We need one distance piece for two places in the robot's shoulders and arms.

In each shoulder a window-lift motor hangs on three M5 screws, with its bosses (12 mm across) 28 mm from a 4 mm aluminium plate. A chain runs in that space and pulls the motor sideways with up to 357 N. The screws pass through slots in the plate, 5.5 mm wide and 8.5 mm long, so that the motor can be shifted to tension the chain. In each arm one more M5 screw ties two side plates that stand 28 mm apart.

Each screw is tightened to about 3 kN. That makes eight pieces a year, used indoors.

Friction under the screws has to hold the motor: 3 × 3 kN at 0.2 gives 1.8 kN against a 357 N pull. So the piece must take the full clamping force without crushing.

The slot decides the diameter. Where the end face lies across a 5.5 mm slot, a 10 mm tube still bears on at least 20 mm², which is 150 MPa at most and safe in 6061-T6. An 8 mm tube would keep only about 6 mm² in mid-slot and yield.

The bore is 5.5 mm, free on the M5 screw. The length is 28 mm, and the three under one motor should match, or the sprocket leans. I turn them from bar, which gives square ends, and chamfer all edges 0.3 mm.

The part in CadQuery (millimetres):

```python
"""Spacer."""

import cadquery as cq

CLEAR = {3: 3.4, 4: 4.5, 5: 5.5, 6: 6.6, 8: 8.4}
SPACER_D, SPACER_LENGTH = 10, 28


def spacer(bore, outside, length):
    return (
        cq.Workplane("XY")
        .circle(outside / 2)
        .circle(bore / 2)
        .extrude(length)
        .faces("<Z or >Z")
        .edges()
        .chamfer(0.3)
    )


result = spacer(CLEAR[5], SPACER_D, SPACER_LENGTH)
```
